- Carries one road wheel of a tracked robot, cantilevered from a plate.
- Datum: the wheel's middle plane, z outward along the axis.
- Plate: 5 thick, outer face at z -29. Its hole is 12.2 round with two flats 10.85 apart.
- Bearings: two 6201 (12 × 32 × 10), at z -25 to -15 and z 5 to 15, with a spacer between their inner rings. The inner rings are 18.4 outside.
- M8 screws with washers of 16 diameter are to hand for both ends.
- Worst load: half the robot on one wheel, 370 N upward, while it turns on the spot, with 220 N outward at the ground, 78 below the axis.
- Mud and water.
- 320 a year.

The wheel hangs outside its plate, so the axle is a short cantilever that must be clamped hard and must not turn while its screws are tightened. I turn it from 303 stainless, which machines freely and needs no coating on the bearing seats.

- A collar of 17, from z -29 to -25, sits against the plate on one side and the bearing on the other. It touches only the inner ring.
- Behind it, a 4.5 long pilot with flats of 10.6 enters the plate's hole. It is shorter than the plate is thick, so the screw clamps the plate and not the pilot.
- The outer end stops at 14.8, 0.2 inside the bearing's face, so the outer screw clamps rings and spacer together.
- Beside the collar the moment is 370 × 25 + 220 × 78 = 26,400 N mm. With the M8 bore, the 11.98 section has 135 mm³: 196 MPa, against a yield of about 240.

The model, in CadQuery:

```python
"""Stub axle."""

import cadquery as cq

half_w = 120
track_x = 154
bearing_in, bearing_out, wheel_bearing = -25, 5, (12, 32, 10)  # from the wheel's middle
axle_d, axle_collar, axle_pilot = 11.98, 17, 4.5
axle_flats = 10.6
carrier_t = 5


def turned(*profile):
    """Revolves a profile of diameters and heights about z."""
    points = [(d / 2, z) for d, z in profile]
    return cq.Workplane("XZ").polyline(points).close().revolve(360, (0, 0, 0), (0, 1, 0))


axle_foot = half_w + carrier_t - track_x
axle_end = bearing_out + wheel_bearing[2] - 0.2
axle_thread, axle_core = 17, 6.8

tail = axle_foot - axle_pilot
flats = (
    cq.Workplane("XY", origin=(0, 0, tail))
    .pushPoints([(0, side * (axle_flats / 2 + 1)) for side in (-1, 1)])
    .rect(axle_d, 2)
    .extrude(axle_pilot)
)
axle = (
    turned(
        (0, tail),
        (axle_d - 1, tail),
        (axle_d, tail + 0.5),
        (axle_d, axle_foot),
        (axle_collar, axle_foot),
        (axle_collar, bearing_in),
        (axle_d, bearing_in),
        (axle_d, axle_end - 0.5),
        (axle_d - 1, axle_end),
        (0, axle_end),
    )
    .faces(">Z").workplane(origin=(0, 0, 0)).hole(axle_core)
    .faces(">Z").workplane(origin=(0, 0, 0)).hole(8, axle_thread)
    .faces("<Z").workplane(origin=(0, 0, 0)).hole(8, axle_thread)
    .cut(flats)
)

result = axle
```
